Upright shaft that turns a camera head from a worm wheel, 600 a year, in a greased gearbox indoors. Heights are from the unit's underside, in mm.

- Head: blind bore from 49.15 to 59.3, 8 mm H7 up to 58.8 and 7.8 mm beyond, with a 3 mm vent through its floor. It must stay on for good, without play.
- Upper bearing: bore 8, from 43.6 to 48.6. A disc spring between it and the head pushes the head up with about 115 N.
- Worm wheel: bore 6 H7, from 15 to 28. Its upper face must be held at 28. The plain hub, 13 across, runs from 15 to 22.
- Lower bearing: bore 5, from 1.6 to 5.6. The shaft must hang on its underside against the spring.
- Closing tape at 0.2; stay above it.

Everything but the head goes on from below. The worst torque, at stall, is 5.8 N m between wheel and head; the payload adds an overturning moment of 2.8 N m.

Since the parts go on from below, the shaft steps down toward its foot: 8, 6 and 5 mm. The shoulder at 28 mm locates the wheel.

The top is ground to 8.03 mm for a press fit in the head, with a 0.8 mm chamfer that clears the bore's narrower end; the running lengths are 0.01 mm under size so that the bearings slide on. Two cross holes take 2.5 mm spring pins, one midway along the head's bore and one midway along the wheel's hub. The wheel's pin shears at 4.38 kN × 3 mm = 13 N m.

Stall puts 137 MPa of torsion in the 6 mm section, and the cross hole raises that about fourfold, to some 550 MPa. So I use stainless steel 420, turned, drilled, hardened to 35 HRC and then ground. Undercuts 1 mm long give the grinding wheel its run-out.

At the foot a 0.7 mm groove holds a circlip under the lower bearing, which takes the spring's pull. The shaft ends at 0.4 mm, clear of the tape.

CAD program (OpenSCAD, mm):

```openscad
// Pan shaft. Heights as in the product.

$fn = 96;

eps = 0.01;
BREAK = 0.3;  // broken edges and lead-ins
WHEEL_FACE = 5;
WHEEL_HUB = 7;
WHEEL_PILOT = 1;
WHEEL_TOP = WHEEL_FACE / 2 + WHEEL_PILOT;  // stands against the shaft's shoulder
WHEEL_PIN_Z = -(WHEEL_FACE + WHEEL_HUB) / 2;
PIN_D = 2.5;
JOURNAL_D = 8;
SHAFT_D = 6;
FOOT_BORE = 5;
// g5 in the bearings and the reamed H7 bores; s6 in the head
SLIDE_FIT = 0.01;
PRESS_FIT = 0.03;
PRESS_LEAD = 0.8;
// the grinding wheel's run-out at a shoulder
UNDERCUT = 1;
UNDERCUT_DEPTH = 0.15;
PAN_SHAFT_Z = 0.4;
FOOT_STEP_Z = 7;
// DIN 471
CLIP = 0.6;
CLIP_GROOVE_D = 4.8;
CLIP_GROOVE = 0.7;
MAIN_FLANGE = 1.1;
FLANGE = 0.8;
FOOT_Z = 1.6;
BOSS = 2;
SPRING_FITTED = 0.55;  // between bearings without play; their end play, and flanges and clip under size, let it rise to about 0.75
SHIM = 0.4;
SEAL_WASHER = 0.1;
SEAL_GAP = FLANGE + SHIM;
GAP = SEAL_GAP + SEAL_WASHER;  // between faces that turn on each other
RECESS = BOSS + MAIN_FLANGE + SPRING_FITTED - GAP;
PAN_HEIGHT = 45.5;
PAN_WORM_Z = 24.5;
HEAD_Z = PAN_HEIGHT + GAP;
SHAFT_SOCKET = 12.5;
HEAD_PIN_Z = (RECESS + SHAFT_SOCKET) / 2;


// A cross bore along y, entered from the +y side at the height z.
module bore(y, z, d, depth, lead_in = 0) {
    translate([0, y, z]) rotate([-90, 0, 0]) {
        translate([0, 0, -depth]) cylinder(d = d, h = depth);
        if (lead_in > 0)
            translate([0, 0, -lead_in])
                cylinder(r1 = d / 2, r2 = d / 2 + lead_in, h = lead_in);
    }
}


// From the pressed end downward.
module shaft_blank(end, pressed_from) {
    pressed_r = (JOURNAL_D + PRESS_FIT) / 2;
    journal_r = (JOURNAL_D - SLIDE_FIT) / 2;
    shaft_r = (SHAFT_D - SLIDE_FIT) / 2;
    foot_r = (FOOT_BORE - SLIDE_FIT) / 2;
    shoulder = PAN_WORM_Z + WHEEL_TOP;

    rotate_extrude() polygon([
        [0, end],
        // pressed into the head
        [pressed_r - PRESS_LEAD, end],
        [pressed_r, end - PRESS_LEAD],
        [pressed_r, pressed_from],
        // journal
        [journal_r, pressed_from],
        [journal_r, shoulder + BREAK],
        [journal_r - BREAK, shoulder],
        // worm wheel's seat
        [SHAFT_D / 2 - UNDERCUT_DEPTH, shoulder],
        [SHAFT_D / 2 - UNDERCUT_DEPTH, shoulder - UNDERCUT],
        [shaft_r, shoulder - UNDERCUT],
        [shaft_r, FOOT_STEP_Z + BREAK],
        [shaft_r - BREAK, FOOT_STEP_Z],
        // foot
        [FOOT_BORE / 2 - UNDERCUT_DEPTH, FOOT_STEP_Z],
        [FOOT_BORE / 2 - UNDERCUT_DEPTH, FOOT_STEP_Z - UNDERCUT],
        [foot_r, FOOT_STEP_Z - UNDERCUT],
        [foot_r, PAN_SHAFT_Z + BREAK],
        [foot_r - BREAK, PAN_SHAFT_Z],
        [0, PAN_SHAFT_Z]
    ]);
}


difference() {
    shaft_blank(HEAD_Z + SHAFT_SOCKET, HEAD_Z + RECESS);
    translate([0, 0, FOOT_Z - CLIP])  // the spring holds the clip on the groove's lower flank
        difference() {
            cylinder(r = FOOT_BORE, h = CLIP_GROOVE);
            translate([0, 0, -eps]) cylinder(d = CLIP_GROOVE_D, h = CLIP_GROOVE + 2 * eps);
        }
    bore(SHAFT_D / 2, PAN_WORM_Z + WHEEL_PIN_Z, PIN_D, SHAFT_D, BREAK);
    bore(JOURNAL_D / 2 + PRESS_FIT, HEAD_Z + HEAD_PIN_Z, PIN_D, 2 * JOURNAL_D, BREAK);
}
```
